- Carries the end of a drive link in a cast-iron fork; a palletizing robot has two such joints.
- Distances run from the outer face of the fork's first tine, along a Ø42 bore through both tines.
- First tine: 0 to 25. Second tine: 89 to 112.
- Link bearing: sealed roller bearing 35 x 62 x 36, from 39 to 75. Its inner ring must be clamped.
- A steel cap fills the bore from 75 to 113. Facing the pin it has a Ø35 bore, 24 deep, and behind that an M12 thread.
- The first tine has three M5 threads on a Ø55 circle.
- Worst load: 41 kN across the bearing, reversing.
- 300 a year; the pin goes in from the first tine's side.

The fork splits 41 kN into 20.5 kN a side. In the middle of the bearing that bends the pin with about 0.73 kN m. On Ø35 with a 13.5 hole through it this is close to 180 MPa, so the pin is 42CrMo4, quenched and tempered. It is turned in one chucking, then the head is faced and drilled.

The first 39 mm is Ø41.97 and fits the fork. The shoulder there meets the inner ring. The rest, Ø34.97, passes through the bearing into the cap and ends at 98, 1 short of the cap's bore end. An M12 screw down the middle can therefore pull pin and cap together onto the ring without bottoming.

The screw's head sinks into a Ø20 counterbore, 12.5 deep. The pin's own head is Ø72 by 9.5, with three sunk M5 screws that keep it from turning.

The model, in build123d:

```python
"""Fork pin. z = 0 is the outer face of the first tine; the brief's distances run from there toward -z, and the head stands above."""

from math import cos, radians, sin
from typing import NamedTuple
from build123d import *

class Holes(NamedTuple):
    """A pattern of holes under a face. sink: a counterbore's (diameter, depth); pitch: of a fine thread."""
    at: Location
    points: list
    d: float
    depth: float
    tapped: bool = False
    sink: tuple = None
    pitch: float = 0


class Turned(NamedTuple):
    """A turned piece: (diameter, length) of each step outside and inside, upward from z."""
    z: float
    outside: list
    inside: list = ()
    chamfer: float = 0.8


def polar(radius, angle):
    return Vector(radius * cos(radians(angle)), radius * sin(radians(angle)))


def circle(diameter, count, first=0):
    return [polar(diameter / 2, first + 360 * k / count) for k in range(count)]


def up(z, point=(0, 0)):
    """A face at height z that looks up."""
    return Pos(Vector(point)) * Pos(0, 0, z)


PAD = 2
SLIP = 0.03
FORK_BEARING = (35, 62, 36)
UNDER_HEAD = 4
FORK_HALF = 55
FORK_BORE, FORK_SHOULDER = 42, FORK_HALF + PAD - FORK_BEARING[2] / 2
FORK_PIN = Turned(-98, [(FORK_BEARING[0] - SLIP, 98 - FORK_SHOULDER), (FORK_BORE - SLIP, FORK_SHOULDER), (72, 9.5)])
FORK_PIN_HOLES = Holes(up(9.5), circle(55, 3), 5.5, 9.5, sink=(9.5, 9.5 - UNDER_HEAD))
FORK_DRAW = Holes(up(9.5), [Vector(0, 0)], 13.5, 9.5 - FORK_PIN.z, sink=(20, 12.5))  # its screw clamps the bearing between pin and cap


def contour(piece):
    """The (radius, z) corners of a turned piece's outside and inside, both upward, with the chamfers of their edges."""
    sides = []
    for steps, way in ((piece.outside, 1), (piece.inside or [(0, sum(length for _, length in piece.outside))], -1)):
        points, z = [], piece.z
        for k, (d, length) in enumerate(steps):
            low, high = (piece.chamfer if d and (i in (-1, len(steps)) or way * (d - steps[i][0]) > 2 * piece.chamfer and not is_groove(steps, i, way)) else 0 for i in (k - 1, k + 1))
            points += [(d / 2 - way * low, z)] * bool(low) + [(d / 2, z + low), (d / 2, z + length - high)] + [(d / 2 - way * high, z + length)] * bool(high)
            z += length
        sides.append(points)
    return sides


def is_groove(steps, k, way=1):
    return way > 0 and 0 < k < len(steps) - 1 and steps[k - 1][0] > steps[k][0] < steps[k + 1][0]


def half_section(points):
    return Face(Wire.make_polygon([(r, 0, z) for r, z in points]))


def section_of(piece):
    outside, inside = contour(piece)
    return half_section(outside + inside[::-1])


def spots(holes, lift=0):
    return [holes.at * up(lift, point) for point in holes.points]


def drill(*patterns):
    for holes in patterns:
        with Locations(*spots(holes)):
            for d, depth in [(holes.d, holes.depth)] + [holes.sink] * bool(holes.sink):
                Cylinder(d / 2, depth, align=HANGING, mode=Mode.SUBTRACT)


HANGING = (Align.CENTER, Align.CENTER, Align.MAX)


def turned(piece, *patterns):
    with BuildPart() as part:
        revolve(section_of(piece))
        drill(*patterns)
    return part.part


result = turned(FORK_PIN, FORK_PIN_HOLES, FORK_DRAW)
```
